Right upper arm of a posable toy robot, joining shoulder cap to forearm. 100,000 a year.

Datum is the shoulder's fore-and-aft pivot, with the arm at the middle of its spread. The cap is a ball of 12.7 mm radius in two halves. Inside, a 5.1 mm pivot passes through the arm. The cap's slot is 5.4 mm wide fore and aft, and its ends are cut to stop an arm 8 mm wide after 20 degrees each way. A wave washer, 12.6 × 10 mm, presses on the arm's rear face with 15 N to hold the pose.

The forearm is a hollow shell in two halves. It begins 17 mm out and 1.3 mm down, slopes down at 45.5 degrees, and has an opening 8.1 × 5.1 mm. Its halves meet on a 5 mm screw boss, 24.4 mm out and 8.8 mm down.

A child may pull the forearm forward with 67 N, which bends the arm 14 mm beyond the cap's support. Between cap and forearm the arm is in full view and should look round.

The pull decides the core of this part. A tongue 8 mm wide and 5 mm thick sees 67 × 14 / 33 = 28 MPa, which ABS can take, and it fits the cap's slot with 0.2 mm each side. So one ABS moulding is both the bearing and the visible arm.

Inside the cap the tongue ends in a 13 mm eye with a 5.3 mm hole for the pivot. A step 0.5 mm high on its rear face centres the wave washer. At the other end it bends down into the forearm and closes in a ring round the screw boss, so the forearm cannot pull off while its shell is shut.

The rounded body outside the cap clears the ball by 0.3 mm. It would be a thick lump, so it is cored from behind, where the hole shows least. A low rib, 0.35 mm proud, decorates the front. Everything draws fore and aft, without slides.

CAD program (build123d, mm):

```python
"""Right upper arm."""

import functools
import math
from bisect import bisect
from collections import namedtuple
from itertools import accumulate
from build123d import *

Form = namedtuple("Form", "rows along start end", defaults=("x", None, None))
CORNER = True
DRAFT = 0.7
SKIN_DRAFT = 1.5
PLAY = 0.1
GLUE = 0.05
FAR = 50
BOSS_D = 5
UPPER_ARM = Form(((6, -8.6, 8.8, 7.8, 2), (10, -9.4, 10, 8.5, 2), (14, -9.3, 10.3, 8.6, 2), (18.5, -8, 9.4, 7.9, 2), (22.5, -5.6, 7, 6, 2), (25, -3, 4.4, 3.8, 2)))
WAVE_BORE = 10
WAVE_LAND_H = 0.5
WAVE_SEAT_D = 13
step_from = lambda at, reach, angle: (at[0] + reach * math.cos(math.radians(angle)), at[1] + reach * math.sin(math.radians(angle)))
CAP_R = 12.7
CAP_PIVOT_D = 5.1
TONGUE_T = 5
ARM_TONGUE_W = 8
UPPER_ARM_CORE = (17.4, 4, 3.8)
UPPER_ARM_RIB, UPPER_ARM_RIB_W, RELIEF = ((12.6, 8), (15, 7.5), (17.5, 6.4), (19.2, 5.3)), 1.6, 0.35
BULB_AT, BULB_ANGLE, BULB_SCREW = (17, -1.3), -45.5, 10.5
BULB_ENDS = ((0, 6), (22.9, -12))  # place and slant of its two end faces


def closed(row, depth, power):
    """Rows that close the end of a form over depth: power 2 is a dome, more is squarer."""
    x, y0, y1, high, n0, n1, ridge = row
    sizes = (0.12, 0.2, 0.3, 0.4, 0.5, 0.6, 0.7, 0.8, 0.87, 0.93, 0.97, 0.99, 1)
    reach = lambda f: depth * (0.96 * (1 - (1 - f ** power) ** (1 / power)) + 0.04 * f)
    return [(x + reach(f), ridge + (y0 - ridge) * f ** (n1 / n0), ridge + (y1 - ridge) * f, high * f, n0, n1, ridge) for f in sizes]


def even(form):
    """The form's rows at even steps, on curves that pass through the given ones and never overshoot them."""
    rows = [(*r[:4], *(r[4] if isinstance(r[4], tuple) else (r[4], r[4])), r[5] if len(r) > 5 else (r[1] + r[2]) / 2) for r in form.rows]
    if form.start:
        rows = closed(rows[0], *form.start) + rows[1:]
    if form.end:
        rows = rows[:-1] + closed(rows[-1], -form.end[0], form.end[1])[::-1]
    steps = [math.hypot(b[0] - a[0], max(abs(v - u) for u, v in zip(a[1:4], b[1:4]))) for a, b in zip(rows, rows[1:])]
    rates = [[(v - u) / h for u, v in zip(a, b)] for a, b, h in zip(rows, rows[1:], steps)]
    slopes = [rates[0], *([2 * p * q / (p + q) if p * q > 0 else 0 for p, q in zip(a, b)] for a, b in zip(rates, rates[1:])), rates[-1]]
    out, count = [], min(max(round(sum(steps) / 2.4), 14), 40)
    for i in range(count):
        s, k = i * sum(steps) / (count - 1), 0
        while k < len(steps) - 1 and s > steps[k]:
            s, k = s - steps[k], k + 1
        t, h = s / steps[k], steps[k]
        out.append([(1 + 2 * t) * (1 - t) ** 2 * a + t * (1 - t) ** 2 * h * p + t * t * (3 - 2 * t) * b + t * t * (t - 1) * h * q for a, b, p, q in zip(rows[k], rows[k + 1], slopes[k], slopes[k + 1])])
    return out


def arch(x, y0, y1, high, n0, n1, ridge, slope, count=8):
    """Points over one row from parting to parting, closer where it bends; both flanks lean in by slope, the draft."""
    flanks = []
    for edge, n in ((y0, n0), (y1, n1)):
        lean = math.copysign(min(slope * high, 0.4 * abs(edge - ridge)), edge - ridge)
        turns = [(1 - math.cos(k * math.pi / 200)) * math.pi / 4 for k in range(201)]
        fine = [(ridge + (edge - ridge - lean * math.sin(t) ** (2 / n)) * abs(math.cos(t)) ** (2 / n), high * math.sin(t) ** (2 / n)) for t in turns]
        run = [0, *accumulate(map(math.dist, fine, fine[1:]))]
        run = [s / run[-1] * 0.65 + t / turns[-1] * 0.35 for s, t in zip(run, turns)]
        spots = [(bisect(run, k / count) - 1, k / count) for k in range(count)]
        flanks.append([Vector(x, *(a + (b - a) * (s - run[i]) / (run[i + 1] - run[i]) for a, b in zip(fine[i], fine[i + 1]))) for i, s in spots])
    return [*flanks[0], Vector(x, ridge, high), *flanks[1][::-1]]


@functools.cache
def net(form):
    """Points on the outside of a form, with the way inward at each, and the lean of each row at the parting."""
    rows = even(form)
    near = lambda items, k: (items[max(k - 1, 0)], items[min(k + 1, len(items) - 1)])
    leans = [math.tan(math.radians(SKIN_DRAFT)) * min(math.hypot(1, max(abs(b[1] - a[1]), abs(b[2] - a[2])) / (b[0] - a[0])), 4) for a, b in (near(rows, k) for k in range(len(rows)))]
    points = [arch(*row, lean) for row, lean in zip(rows, leans)]
    inward = []
    for k, row in enumerate(points):
        across = [Vector(0, leans[k], 1), *((b - a).normalized() * (c - b).length + (c - b).normalized() * (b - a).length for a, b, c in zip(row, row[1:], row[2:])), Vector(0, leans[k], -1)]
        inward.append([way.cross(b - a).normalized() for way, a, b in zip(across, *near(points, k))])
    return points, inward, leans


@functools.cache
def body(form, inset=0.0, side=1):
    """The half of a form on one side of its parting, as a smooth solid whose surface lies inset below the outside."""
    points, inward, leans = net(form)
    place = lambda p: Vector(p.X, p.Y, side * p.Z) if form.along == "x" else Vector(p.Y, p.X, side * p.Z)
    arches = []
    for k, (row, ways, lean) in enumerate(zip(points, inward, leans)):
        moved = [p + way * inset for p, way in zip(row, ways)]
        end_x = sum(p.X for p in moved) / len(moved)
        moved = [Vector(end_x if k in (0, len(points) - 1) else p.X, p.Y, p.Z if q.Z else 0) for p, q in zip(moved, row)]
        ends = [Vector(0, lean, 1) * moved[1].Z, Vector(0, lean, -1) * moved[-2].Z]
        arches.append(Edge.make_spline([place(p) for p in moved], [place(v) for v in ends], parameters=list(range(len(moved))), scale=False))
    skin = Shell.make_loft([Wire([a]) for a in arches]).faces()[0]
    rails, caps = ([e for e in skin.edges() if (abs((e @ 0.5).Z) < 1e-4) == flat] for flat in (True, False))
    chords = [Edge.make_line(e @ 0, e @ 1) for e in caps]
    solid = Solid(Shell([skin, Face(Wire([*rails, *chords])), *(Face(Wire([e, c])) for e, c in zip(caps, chords))]))
    return solid.fix() if solid.volume > 0 else Solid(solid.wrapped.Reversed())


def grown(points, by):
    """An outline moved outward all round."""
    turn = math.copysign(by, sum(a[0] * b[1] - a[1] * b[0] for a, b in zip(points, [*points[1:], points[0]]))) * (1 if by >= 0 else -1)
    out = []
    for a, b, c in zip([points[-1], *points], points, [*points[1:], points[0]]):
        u, v = (Vector(q[1] - p[1], p[0] - q[0]).normalized() for p, q in ((a, b), (b, c)))
        move = (u + v) * (turn / (1 + u.dot(v)))
        out.append((b[0] + move.X, b[1] + move.Y, *b[2:]))
    return out


def stroke(line, width):
    """The outline of a band along a line."""
    banks = [[], []]
    for k, p in enumerate(line):
        a, b = line[max(k - 1, 0)], line[min(k + 1, len(line) - 1)]
        u, v = (Vector(q[1] - o[1], o[0] - q[0]).normalized() for o, q in ((a, p) if k else (p, b), (p, b) if k < len(line) - 1 else (a, p)))
        for bank, way in zip(banks, (1, -1)):
            move = (u + v) * (way * width / 2 / (1 + u.dot(v)))
            bank.append((p[0] + move.X, p[1] + move.Y, *(p[2:] if 0 < k < len(line) - 1 else (CORNER,))))
    return banks[0] + banks[1][::-1]


def rounded(line, width):
    """The outline of a band with round ends."""
    band = stroke(line, width)
    tips = [step_from(end, width / 2, math.degrees(math.atan2(end[1] - near[1], end[0] - near[0]))) for near, end in (line[-2:], line[1::-1])]
    return [*band[:len(line)], tips[0], *band[len(line):], tips[1]]


def patch(points, z0=0.0, z1=FAR):
    """A prism on an outline that curves from corner to corner."""
    corners = [k for k, p in enumerate(points) if len(p) > 2]
    ring = [Vector(p[0], p[1], z0) for p in points]
    runs = [(ring * 2)[a:b + 1] for a, b in zip(corners, [*corners[1:], corners[0] + len(ring)])] if corners else []
    edges = [Edge.make_spline(run) if len(run) > 2 else Edge.make_line(*run) for run in runs] or [Edge.make_spline(ring, periodic=True)]
    return Solid.extrude(Face(Wire(edges)), (0, 0, z1 - z0))


def block(points, z0, z1, draft=DRAFT, radius=0.0):
    """A prism on a polygon at z0 that narrows toward z1 by its draft; a negative draft widens it."""
    shrink = abs(z1 - z0) * math.tan(math.radians(draft))
    wires = [Wire.make_polygon([(p[0], p[1], z) for p in grown(points, -by)]) for z, by in ((z0, 0), (z1, shrink))]
    if radius:
        wires = [w.fillet_2d(radius - by, w.vertices()) for w, by in zip(wires, (0, shrink))]
        return Solid.make_loft(wires, ruled=True)
    low, high = ([Vector(p[0], p[1], z) for p in grown(points, -by)] for z, by in ((z0, 0), (z1, shrink)))
    flanks = [Face(Wire.make_polygon([low[k - 1], low[k], high[k], high[k - 1]])) for k in range(len(low))]
    return Solid(Shell([*map(Face, wires), *flanks])).fix()


def slab(x0, x1, y0, y1, z0, z1, draft=DRAFT, radius=0.0):
    return block([(x0, y0), (x1, y0), (x1, y1), (x0, y1)], z0, z1, draft, radius)


def post(x, y, d, z0, z1, draft=DRAFT):
    """A round post of diameter d at z0 that narrows toward z1 by its draft."""
    base = Plane((x, y, z0), x_dir=(0.6, 0.8, 0), z_dir=(0, 0, z1 - z0))
    return Solid.make_cone(d / 2, d / 2 - abs(z1 - z0) * math.tan(math.radians(draft)), abs(z1 - z0), base) if draft else Solid.make_cylinder(d / 2, abs(z1 - z0), base)


def wave_land(x, y, z0):
    """The step that centres a wave washer."""
    return post(x, y, WAVE_BORE - 2 * PLAY, z0, z0 - WAVE_LAND_H)


BULB_PLACE = Location(BULB_AT, BULB_ANGLE)
BULB_FACES = [Location((at, 0), slant) for at, slant in BULB_ENDS]


def past(place, start, way, side):
    """All that lies beyond a drafted face across the X axis of a place."""
    return slab(start, start + way * 30, -30, 30, 0, side * 20, -DRAFT).moved(place)


def upper_arm_core():
    return post(*UPPER_ARM_CORE, 5.5, -12, -DRAFT)


@functools.cache
def make_left_upper_arm():
    with BuildPart() as arm:
        for side in (1, -1):
            add(body(UPPER_ARM, 0, side).cut(post(0, 0, 2 * CAP_R + 0.6, 0, side * 12, -DRAFT), past(BULB_PLACE * BULB_FACES[0], -GLUE, 1, side)))
        add(patch(rounded(UPPER_ARM_RIB, UPPER_ARM_RIB_W), 2, 12) & body(UPPER_ARM, -RELIEF))
        with BuildSketch():
            Circle(WAVE_SEAT_D / 2)
            Rectangle(CAP_R + 3, ARM_TONGUE_W, align=(Align.MIN, Align.CENTER))
            with Locations(BULB_PLACE * Location(((BULB_SCREW - 1.5) / 2, 0))):
                Rectangle(BULB_SCREW + 1.5, ARM_TONGUE_W)
            with Locations(BULB_PLACE * Location((BULB_SCREW, 0))):
                Circle(BOSS_D / 2 + 1.8)
                Circle(BOSS_D / 2 + PLAY, mode=Mode.SUBTRACT)
        extrude(amount=TONGUE_T / 2, both=True)
        add(wave_land(0, 0, -TONGUE_T / 2))
        with Locations((0, 0, TONGUE_T / 2)):
            Hole(CAP_PIVOT_D / 2 + PLAY)
        add(upper_arm_core(), mode=Mode.SUBTRACT)  # cored from behind
    return arm.part


part = make_left_upper_arm()
about = Plane.YZ

with BuildPart() as other:
    add(part)
    mirror(about=about, mode=Mode.REPLACE)

result = other.part
```
